This piece turns a model tank's gun about its trunnion. It is screwed to the flat flank of the gun's recoil unit and driven by a servo pinion. Take the trunnion's axis and the flank as datums.

The flank has three holes, 5 mm deep, in a line, 13, 18 and 23 mm from the trunnion, for 2 x 6 mm tapping screws with 3.4 mm pan heads.

The pinion has 12 teeth, module 1, 20 degrees, thinned 0.1 mm, root radius 4.75, tip 6.85. It sits at 42 mm centres, and its teeth run from the flank to 3 mm out. At mid travel its centre lies 5 degrees clockwise of the line of holes, seen from the screw heads. The gun swings 15 degrees each way.

Tooth force is 9 N lasting and 27 N stalled. Expect 50 °C. The run is 500 a year, with no moulds.

Meshing with 12 teeth at 42 mm centres calls for a wheel of 72 teeth, with a pitch radius of 36 mm. The gun uses only 30 degrees of it, so I keep nine teeth, or 45 degrees. That leaves one spare tooth at each end. The middle tooth stands 5 degrees from the line of holes, where the pinion is at mid travel.

It is printed flat in PETG, rim up: no mould is needed, and the tooth load lies along the layers. The rim is 3 mm thick to match the pinion's face. Inside a radius of 32 mm the web drops to 2 mm, so a 6 mm screw enters the flank by 4.

The tail is 8 mm wide, with 2.2 mm holes, lightly countersunk. A stall gives 27 x 13 = 350 N mm at the outer hole, and a third more at one end of travel: 22 MPa on an 8 mm width.

The part in build123d (millimetres):

```python
"""Sector."""

from math import acos, cos, degrees, radians, sin, tan
from build123d import *

UP = (Align.CENTER, Align.CENTER, Align.MIN)
MODULE = 1
PRESSURE_ANGLE = 20
DEDENDUM = 1.25
THINNING = 0.1  # off each tooth: 0.2 of backlash in the mesh
TIP_R = 0.25
ROOT_R = 0.35
SCREW_HOLE_D = 2.2  # clears M2 and 2 mm tapping screws
SECTOR_WHEEL_TEETH = 72
SECTOR_TEETH = 9
SECTOR_MIDDLE = -5  # degrees from the tail's line to the middle tooth
RIM_R = 32
RIM_T = 3
WEB_T = 2
TAIL_W = 8
TAIL_END = 9.5
TAIL_CORNER = 24
TAIL_KNEE = 14
TAIL_R = 0.5
TAIL_HOLES = (13, 18, 23)
TAIL_SINK = 0.2


def polar(radius, angle):
    return radius * cos(radians(angle)), radius * sin(radians(angle))


def gear_outline(teeth, addendum=1):
    """Involute spur teeth, the first of them on +X."""
    pitch_r = MODULE * teeth / 2
    base, root, tip = pitch_r * cos(radians(PRESSURE_ANGLE)), pitch_r - MODULE * DEDENDUM, pitch_r + MODULE * addendum
    start = base if base > root + 0.2 * MODULE else root

    def involute(radius):
        angle = acos(min(base / radius, 1))
        return degrees(tan(angle) - angle)

    at_base = 90 / teeth - degrees(THINNING / (2 * pitch_r)) + involute(pitch_r)
    flank = [(r, at_base - involute(r)) for r in (start + (tip - start) * f for f in (0, 0.2, 0.45, 0.7, 1))]
    foot = flank[0][1]
    with BuildLine() as pitch:
        for side in (-1, 1):
            Spline([polar(r, side * a) for r, a in flank])
            if start > root:
                Line(polar(root, side * foot), polar(start, side * foot))
            RadiusArc(polar(root, side * foot), polar(root, side * 180 / teeth), -side * root)
        RadiusArc(polar(tip, -flank[-1][1]), polar(tip, flank[-1][1]), -tip)
        for (radius, angle), corner_r in ((flank[-1], TIP_R), ((root, foot), ROOT_R)):
            fillet([pitch.vertices().sort_by_distance(polar(radius, side * angle))[0] for side in (-1, 1)], corner_r)
    with BuildSketch() as outline:
        make_face([edge.rotate(Axis.Z, 360 * k / teeth) for k in range(teeth) for edge in pitch.edges()])
    return outline.sketch


root, beyond = MODULE * (SECTOR_WHEEL_TEETH / 2 - DEDENDUM), MODULE * SECTOR_WHEEL_TEETH
half = 180 * SECTOR_TEETH / SECTOR_WHEEL_TEETH
first, last = 180 + SECTOR_MIDDLE - half, 180 + SECTOR_MIDDLE + half
wheel = gear_outline(SECTOR_WHEEL_TEETH)
with BuildSketch() as plan:
    Polygon(
        (-TAIL_END, -TAIL_W / 2), (-TAIL_END, TAIL_W / 2), (-TAIL_CORNER, TAIL_W / 2), polar(RIM_R, first),
        polar(beyond, first), polar(beyond, last), polar(root, last), (-TAIL_KNEE, -TAIL_W / 2), align=None,
    )
    fillet([v for v in plan.vertices() if abs(abs(v.Y) - TAIL_W / 2) < 1e-4], TAIL_R)
    add(wheel, mode=Mode.INTERSECT)
with BuildPart() as sector:
    extrude(plan.sketch, RIM_T)
    with Locations((0, 0, WEB_T)):
        Cylinder(RIM_R, RIM_T, align=UP, mode=Mode.SUBTRACT)
    with Locations([(-r, 0, WEB_T) for r in TAIL_HOLES]):
        CounterSinkHole(SCREW_HOLE_D / 2, SCREW_HOLE_D / 2 + TAIL_SINK, WEB_T, 90)

result = sector.part
```
